- Backbone of a 7 kg drone: joins two booms, houses battery and electronics. 150 a year; showers.
- Datum: middle, boom-axis height; y aft, z up. M3 posts and nuts press into 4.2 mm holes, M4 posts into 7.1.
- Boom clamps, 80 x 30 outside, butt at y ±259. Tongues 75.6 wide reach inside to ±247; M3 screws at y ±253, z ±5.2.
- Battery 64 x 256, from above, centred y 16. Cradle screws M3: (±18,132), (0,114), (±18,-100), (0,-82).
- Upright plug 10.4 x 21 at y -132.5; board posts M3 (±27.5,-202±19).
- Hand access from above at y ±202; cover nuts M3 at ±30, ±45 from there.
- Controller dampers: 5 mm necks for 1.5 mm plate, (±13,202±30).
- Payload below: M4 (±20,±30), catch posts M3 (0,±12); 50 N in flight.
- Stressed lid on both sides, z 6: M3 pivots y 164, M4 latches y ±140.
- Twist: 11 N m.

Everything hangs on one straight member between the booms, so I start from 6061 box section, 80 x 30 with 2 mm walls. It matches the clamps outside, and at its nominal size their tongues slide in with 0.2 mm to spare on each side. Extruded box may be some 0.7 mm narrow or wide, though, so some lengths would jam and others sit loose. Each end must be measured inside: under 75.8 mm it is milled out to 76, 13 mm deep, and over 76.2 mm the gap is shimmed at the screws. Sawn to 518 mm, it otherwise needs only openings and holes.

The battery opening is 68 x 262 mm and leaves a narrow strip of roof on each side. Bending is mild, but an open box twists easily. That is why the lid is screwed to both sides and closes the section again.

Each access opening is two crossed rectangles, 66 x 78 and 54 x 88 mm. The hand gets the most room, and metal stays in the corners for the cover's nuts. A 5 mm web stands between the plug's hole and the battery opening.

The floor is 2 mm thick but the dampers want 1.5, so I counterbore their holes 0.5 mm from below. Eight 3.4 mm drains let rain out at both ends of each bay.

The model, in build123d:

```python
"""Spine."""

from build123d import *

ARM = 283  # motor axes from the middle, across; the same fore and aft
M3_CLEAR = 3.4
M4_CLEAR = 4.5
POST_D = 4.2
SPINE_W, SPINE_H, SPINE_WALL, SPINE_R = 80, 30, 2, 5
FLOOR = SPINE_WALL - SPINE_H / 2
CLAMP_Y = 24
SIDE_SCREW = (30, 5.2)
SPINE_L = 2 * (ARM - CLAMP_Y)
BAY_W, BAY_L, OPENING_R = 68, 262, 6
DRAIN_X, DRAIN_Y = 33.2, (-240, -108, 140, 240)  # at both ends of each bay
HATCH_Y = 202
HATCH_R = 5
HATCH_SCREW = (30, 45)
HATCH_OPENINGS = [(66, 78), (54, 88)]  # one across the other, over the screws and the plugs
PAYLOAD_FACE = (40, 60)  # four M4 under the centre of gravity
RAIL_Z = 6
HINGE_Y = 164
LATCH_Y = 140
LATCH_POST = 7.1
PACK_L = 256
PACK_Y = 16
CRADLE_SCREWS = [(-18, -12), (18, -12), (0, -30)]
POWER_HOLES = (27.5, 19)
INLET_Y, INLET_HOLE = 69.5, (14, 25, 4.5)  # the battery's plug stands upright, 20 mm above the spine's roof
DAMPER_NECK = 5
DAMPER_SEAT = 8.4
PLATE_T = 1.5
PILOT_DAMPERS = (13, 30)
CATCHES = [(0, -12), (0, 12)]
LOW = (Align.CENTER, Align.CENTER, Align.MIN)
CUT = Mode.SUBTRACT
MIDDLE = [(0, 0)]


def corners(x, y, y0=0):
    return [(sx * x, y0 + sy * y) for sx, sy in ((1, 1), (-1, 1), (-1, -1), (1, -1))]


def along_z(d, z0, z1, at=MIDDLE, mode=Mode.ADD):
    """Round bosses or holes at places (x, y)."""
    with Locations(*[(x, y, z0) for x, y in at]):
        Cylinder(d / 2, z1 - z0, align=LOW, mode=mode)


def along_x(d, x0, x1, at=MIDDLE, mode=Mode.ADD):
    """Round bosses or holes at places (y, z)."""
    with Locations(*[Location((x0, y, z), (0, 90, 0)) for y, z in at]):
        Cylinder(d / 2, x1 - x0, align=LOW, mode=mode)


def rounded(w, h, r, plane=Plane.XY, at=MIDDLE):
    with BuildSketch(plane) as sketch:
        with Locations(*at):
            RectangleRounded(w, h, r)
    return sketch.sketch


SIDE_SCREWS = [(sy * (ARM - SIDE_SCREW[0]), sz * SIDE_SCREW[1]) for sy in (-1, 1) for sz in (-1, 1)]
HATCH_SCREWS = corners(*HATCH_SCREW, -HATCH_Y) + corners(*HATCH_SCREW, HATCH_Y)
HINGE, LATCH_PLACES = (HINGE_Y, RAIL_Z), [(-LATCH_Y, RAIL_Z), (LATCH_Y, RAIL_Z)]
POWER_SCREWS = corners(*POWER_HOLES, -HATCH_Y)
CRADLE_HOLES = [(way * x, PACK_Y + way * (PACK_L / 2 + y)) for way in (-1, 1) for x, y in CRADLE_SCREWS]
DRAINS = [(side * DRAIN_X, y) for side in (-1, 1) for y in DRAIN_Y]
BUFFERS = corners(PAYLOAD_FACE[0] / 2, PAYLOAD_FACE[1] / 2)

with BuildPart() as spine:
    with BuildSketch(Plane.XZ):
        RectangleRounded(SPINE_W, SPINE_H, SPINE_R)
        RectangleRounded(SPINE_W - 2 * SPINE_WALL, SPINE_H - 2 * SPINE_WALL, SPINE_R - SPINE_WALL, mode=CUT)
    extrude(amount=SPINE_L / 2, both=True)
    extrude(rounded(BAY_W, BAY_L, OPENING_R, at=[(0, PACK_Y)]), SPINE_H, mode=CUT)
    extrude(rounded(*INLET_HOLE, at=[(0, INLET_Y - HATCH_Y)]), SPINE_H, mode=CUT)
    for size in HATCH_OPENINGS:
        extrude(rounded(*size, HATCH_R, at=[(0, -HATCH_Y), (0, HATCH_Y)]), SPINE_H, mode=CUT)
    along_z(POST_D, 0, SPINE_H, HATCH_SCREWS, CUT)
    along_z(POST_D, -SPINE_H, 0, POWER_SCREWS + CATCHES, CUT)
    along_z(M3_CLEAR, -SPINE_H, 0, CRADLE_HOLES + DRAINS, CUT)
    along_z(M4_CLEAR, -SPINE_H, 0, BUFFERS, CUT)
    along_z(DAMPER_NECK, -SPINE_H, 0, corners(*PILOT_DAMPERS, HATCH_Y), CUT)
    along_z(DAMPER_SEAT, -SPINE_H, FLOOR - PLATE_T, corners(*PILOT_DAMPERS, HATCH_Y), CUT)
    along_x(M3_CLEAR, -SPINE_W, SPINE_W, SIDE_SCREWS, CUT)
    along_x(POST_D, -SPINE_W, SPINE_W, [HINGE], CUT)
    along_x(LATCH_POST, -SPINE_W, SPINE_W, LATCH_PLACES, CUT)

result = spine.part
```
